We need the latch that keeps a drone's folding arm straight. It must snap shut as the arm swings home, pull the joint tight, take up wear, and open under a thumb.

Datum is the middle of the joint's parting face: x outboard, y towards the latch. All pins stand along z.

- Pivot pin, 3.98 mm, at (−13, 24), between cheeks 12.4 mm apart
- Catch pin, 3.98 mm, at (4, 24), on the moving half, also between ears 12.4 mm apart
- Flat top of the fixed half: y = 19, x −35 to 0; on the moving half a notch floor at y = 17.2
- Spring, 6.5 mm across, pushing outward with 8 N; its end is at (−24, 29)
- Safety pin, 3.9 mm, at (−31, 23.5): it must enter only when the latch is shut, and then block it

Pull between the pins: 0.8 kN. Rain and grit. 900 a year.

The hook rubs on a hard pin under 0.8 kN, so I choose 420 stainless: milled, hardened to HRC 50, and the pivot bore ground to 4.02 mm afterwards.

The face behind the catch pin is an arc centred 1.5 mm beside the pivot. Over 17 mm that is a 5° wedge, which pulls tight and holds by friction. Another 7° of travel takes up about 0.18 mm of wear before the heel meets the flat.

An arch 3.5 mm thick and 12 mm wide clears the pin. Its middle is 8.2 mm off the line of pull, and its tight curve raises the bending stress at the inner face 1.2 times: 1.2 × 800 × 8.2 / 24.5 + 800 / 42 = about 340 MPa, well within the hardened steel.

A sloping nose rides over the pin on closing. The lever passes 0.85 mm above the safety pin, so it is blocked within 3°, while the hook clears the catch pin only at 17°. A 7.5 mm pocket holds the spring's end.

The model, in CadQuery:

```python
"""Latch hook. The cam behind the catch pin has its centre beside the pivot: closing, it draws the flanges together, and locks itself. The nose is the ramp that lifts it.

The heel ends its spare travel; pressed right down, the lever lies flat on the inner half."""

import math
import cadquery as cq

HINGE_H = 38
LATCH_Y, HOOK_X, CATCH_X, LATCH_PIN, EAR_R = 24, -13, 4, 4, 4.5
PIN_SHANK = LATCH_PIN - 0.02
HOOK_W = 12
HOOK_BORE, SEAT_CORNER = LATCH_PIN + 0.02, 0.5  # the bore is ground after hardening
CAM_OFFSET = 1.5
CAM_ARC = (-7, 12)
CAM_SPARE = 7
ARCH_R, ARCH_T, HOOK_NOSE, HOOK_HEEL = 5, 3.5, (14.5, 29.5), 8
LEVER_KNEE, LEVER_L, LEVER_T, LATCH_OPEN = (-32, 26.3), 15, 5, 22
SPRING_X = -24
SPRING_Y = 16.5
SPRING_L = 12.5
SPRING_SEAT = 7.5


def polar(r, angle):
    return r * math.cos(math.radians(angle)), r * math.sin(math.radians(angle))


def beside(point, r, angle):
    return point[0] + polar(r, angle)[0], point[1] + polar(r, angle)[1]


def near(x, y, z=0):
    """The edge whose centre lies at this point."""
    return cq.selectors.NearestToPointSelector((x, y, z))


pivot, cam, top = (HOOK_X, LATCH_Y), (HOOK_X, LATCH_Y - CAM_OFFSET), LEVER_KNEE[1] + LEVER_T
reach, out = math.dist(cam, (CATCH_X, LATCH_Y)) + PIN_SHANK / 2, ARCH_R + ARCH_T
toe, crown, tip = beside(cam, reach, CAM_ARC[0]), beside(cam, reach - ARCH_R, CAM_ARC[1]), beside(LEVER_KNEE, LEVER_L, 180 - LATCH_OPEN)
heel = beside(beside(pivot, LATCH_Y - HINGE_H / 2, CAM_SPARE - 90), HOOK_HEEL, CAM_SPARE)
throat, notch, bend = (HOOK_X - EAR_R, LEVER_KNEE[1]), beside(crown, out, 155), (LEVER_KNEE[0], top)

hook = (
    cq.Workplane("XY")
    .moveTo(*beside(crown, out, 75))
    .lineTo(*beside(HOOK_NOSE, 1.4, 90))
    .lineTo(*HOOK_NOSE)
    .lineTo(*beside(toe, 0.8, 0))
    .lineTo(*toe)
    .threePointArc(beside(cam, reach, sum(CAM_ARC) / 2), beside(cam, reach, CAM_ARC[1]))
    .threePointArc(beside(crown, ARCH_R, (CAM_ARC[1] + 180) / 2), beside(crown, ARCH_R, 180))
    .lineTo(*heel)
    .lineTo(*beside(pivot, EAR_R, 270))
    .threePointArc(beside(pivot, EAR_R, 225), beside(pivot, EAR_R, 180))
    .lineTo(*throat)
    .lineTo(*LEVER_KNEE)
    .lineTo(*tip)
    .lineTo(*beside(tip, LEVER_T / 2, 90 - LATCH_OPEN))
    .lineTo(*bend)
    .lineTo(SPRING_X + LEVER_T, top)
    .lineTo(*notch)
    .threePointArc(beside(crown, out, 115), beside(crown, out, 75))
    .close()
    .moveTo(*pivot)
    .circle(HOOK_BORE / 2)
    .extrude(HOOK_W / 2, both=True)
)
hook = hook.edges(near(*throat) + near(*notch)).fillet(2.2)
hook = hook.edges(near(*bend)).fillet(20)

seat = cq.Workplane("XZ", origin=(SPRING_X, SPRING_Y + SPRING_L, 0)).circle(SPRING_SEAT / 2).extrude(5)
hook = hook.cut(seat)
hook = hook.edges(near(SPRING_X, SPRING_Y + SPRING_L)).fillet(SEAT_CORNER)

result = hook
```
